On each side of a walking toy a guide link steadies the top of the leg, and this pin is its pivot on the gearbox. Take the gearbox's outer face as datum. Inward, a 4 mm hole runs for 7.5 mm and then opens to 5 mm, for at least another 1.5 mm. Outward, the link's boss ends 0.5 mm off the face. It has a hexagon socket 4.5 mm deep and 4.14 mm over corners, with ribs that crush on a hexagon of 4.08 mm, and the pin must turn with it.

The leg pushes the link with up to 1.5 N, 17 mm outside the face. The link swings about 32° at every turn, 25 times a minute, and must not rock sideways. A child snaps it in, and pulls it out for the next build. With two in a toy, 200,000 are needed yearly.

Rocking is the thing to prevent, since the load hangs 17 mm outside its bearing. So the journal, 3.8 mm thick, uses the whole 7.5 mm of hole. With 0.2 mm of play it tilts by about 1.5°; half that length would double it.

The pin ends in two barbs, 4.5 mm across, which open behind the hole with 0.1 mm to spare. A slit 1.3 mm wide and 5 mm deep lets them close. Each moves in by 0.25 mm, about 2.5 % strain at the slit's rounded root, which acetal takes repeatedly. The barbs' backs slope at 45°, so a firm pull frees them.

Outward, a 4.5 mm hexagon, 4.08 mm over corners, keys into the link, and a thin 5.6 mm collar sets the gap. The leg's push bends the hexagon with 1.5 × 16.5 = 25 N·mm, under 6 MPa.

It is moulded lying down, parted through two corners of the hexagon.

The model, in build123d:

```python
"""Guide pin. Its journal runs through the whole gearbox half, so that the guide link can't rock.

The origin is on the pin's axis at the end of the link's boss, 0.5 mm outside the gearbox's outer face; Z points inward.
"""

import math
from build123d import *

hole_d = 4
thick = 5
edge = 0.4
taper = 1
gap = 0.5                           # between gearbox and link; the collar fills all but 0.1 of it
play = 0.2
grip = 0.08
pin_leg = 4.5
collar_d = 5.6
journal_d = hole_d - play
barb_d, barb_h, barb_w = 4.5, 1.1, 2
pin_back = 45
pin_slit = 1.3
slit_root = 0.5
rib_x = (5, 9.5)
case_x = 14


def polar(length, angle, start=(0, 0)):
    return start[0] + length * math.cos(math.radians(angle)), start[1] + length * math.sin(math.radians(angle))


def heading(a, b):
    return math.degrees(math.atan2(b[1] - a[1], b[0] - a[0]))


def contour(corners):
    """A sketch, anticlockwise, through corners (x, y), round centres (x, y, r) and along arcs ("arc", x, y). A negative r is hollow."""
    stops, bulges = [], {}
    for corner in corners:
        if corner[0] == "arc":
            bulges[len(stops) - 1] = corner[1:]
        else:
            stops.append((corner[:2], corner[2] if len(corner) > 2 else 0))
    spans = list(zip(stops, stops[1:] + stops[:1]))
    out = [heading(a, b) - math.degrees(math.acos((ra - rb) / math.dist(a, b))) for (a, ra), (b, rb) in spans]
    edges = []
    for k, ((a, ra), (b, rb)) in enumerate(spans):
        start, end = polar(ra, out[k], a), polar(rb, out[k], b)
        edges.append(Edge.make_three_point_arc(start, bulges[k], end) if k in bulges else Edge.make_line(start, end))
        sweep = (out[(k + 1) % len(spans)] - out[k]) % 360 - 360 * (rb < 0)
        if rb:
            edges.append(Edge.make_three_point_arc(end, polar(rb, out[k] + sweep / 2, b), polar(rb, out[k] + sweep, b)))
    with BuildSketch(mode=Mode.PRIVATE) as sketch:
        add(Face(Wire(edges)))
    return sketch.sketch


def oblong(x0, x1, y0, y1, r=0):
    corners = [(x0 + r, y0 + r), (x1 - r, y0 + r), (x1 - r, y1 - r), (x0 + r, y1 - r)]
    return contour([(*corner, r) for corner in corners])


def drafted(face, start, end, angle=taper, bevel=0):
    """The face drawn from level start to level end, narrowing as it goes."""
    way = math.copysign(1, end - start)
    with BuildPart(mode=Mode.PRIVATE) as step:
        extrude(Pos(0, 0, start) * face, amount=abs(end - start), dir=(0, 0, way))
        if angle:
            sides = [f for f in step.faces() if abs(f.normal_at().Z) < 0.5]
            draft(sides, Plane((0, 0, start), z_dir=(0, 0, way)), angle)
        if bevel:
            chamfer(step.faces().sort_by(Axis.Z)[-1 if way > 0 else 0].outer_wire().edges(), bevel)
    return step.part


def pad(sketch, start, end, angle=taper, bevel=0, mode=Mode.ADD):
    add([drafted(face, start, end, angle, bevel) for face in sketch.faces()], mode=mode)


def pocket(sketch, start, end, angle=taper):
    pad(sketch, start, end, angle, mode=Mode.SUBTRACT)


def turn(profile, at=((0, 0),), plane=Plane.XY, mode=Mode.ADD):
    """A profile of (radius, height), revolved about the plane's normal at each place."""
    with BuildPart(mode=Mode.PRIVATE) as step:
        revolve(Plane.XZ * contour(profile), Axis.Z)
    add([plane * Pos(*place) * step.part for place in at], mode=mode)


def hexagon(corners, angle=0):
    return contour([polar(corners / 2, angle + 60 * k) for k in range(6)])


def toward(origin, direction):
    """A plane square to a direction; a hexagon on it has two corners level with its origin."""
    direction = Vector(direction)
    return Plane(origin, x_dir=direction.cross(Vector(0, 0, 1)) if abs(direction.Z) < 0.9 else (1, 0, 0), z_dir=direction)


def peg(origin, direction, length=pin_leg, root=0.5, hole=hole_d):
    """A hexagon peg with a bevelled end. It keys into the link's hexagon socket, whose ribs crush on it and grip."""
    add(toward(origin, direction) * drafted(hexagon(hole + grip), -root, length, 0, hole / 10))


def barb_profile(tip, neck, rise=0):
    """A barb's ring from its neck to the tip; its back rises by so much on the way out."""
    return [(neck / 2, tip - barb_h), (barb_d / 2, tip - barb_h + rise), (barb_d / 2, tip - barb_h + edge + rise / 3), (neck / 2 - 0.1, tip), (0, tip)]


def slit(width, tip, depth):
    """A slit along Y, a little wider at the tip, with a rounded root."""
    floor = width / 2 - depth * math.tan(math.radians(0.6)) - slit_root
    side = [(floor, tip - depth + slit_root, slit_root), (width / 2, tip + 0.1)]
    add(across(side + [(-x, *rest) for x, *rest in side[::-1]], Plane.XZ, 2 * hole_d), mode=Mode.SUBTRACT)


def split_end(tip, depth, neck, width):
    """Leaves of the barb's ring two barbs on the X axis, and slits the shank between them."""
    with BuildSketch(mode=Mode.PRIVATE) as waste:
        Circle(barb_d)
        Circle(neck / 2, mode=Mode.SUBTRACT)
        Rectangle(2 * barb_d, barb_w, mode=Mode.SUBTRACT)
    pocket(waste.sketch, tip - barb_h, tip, 0)
    slit(width, tip, depth)


def across(profile, plane, width):
    """A side view drawn through the whole width of a piece."""
    with BuildPart(mode=Mode.PRIVATE) as step:
        extrude(plane * contour(profile), amount=width / 2, both=True)
    return step.part


def pin_collar(body_length, journal):
    """A pivot pin's outline from the axis round its collar to the journal."""
    return [(0, body_length - gap), (collar_d / 2, body_length - gap), (collar_d / 2, body_length - 0.1), (journal / 2, body_length - 0.1)]


guide_pin_tip = rib_x[0] + 0.3
body_length = gap
length = case_x - guide_pin_tip
journal = journal_d

tip, rise = body_length + length, (barb_d - journal) / 2 * math.tan(math.radians(pin_back))
with BuildPart() as part:
    if body_length > gap:
        pad(hexagon(collar_d), 0, body_length - gap, 0)
        for side in (1, -1):
            add(Plane.XZ * drafted(oblong(-1, 1, 0.8, body_length - gap - 0.8, 0.3).face(), side * collar_d / 2, side * 0.8), mode=Mode.SUBTRACT)
    turn(pin_collar(body_length, journal) + barb_profile(tip, journal, rise))
    peg((0, 0, 0), (0, 0, -1), root=0)
    split_end(tip, thick, journal, pin_slit)

result = part.part
```
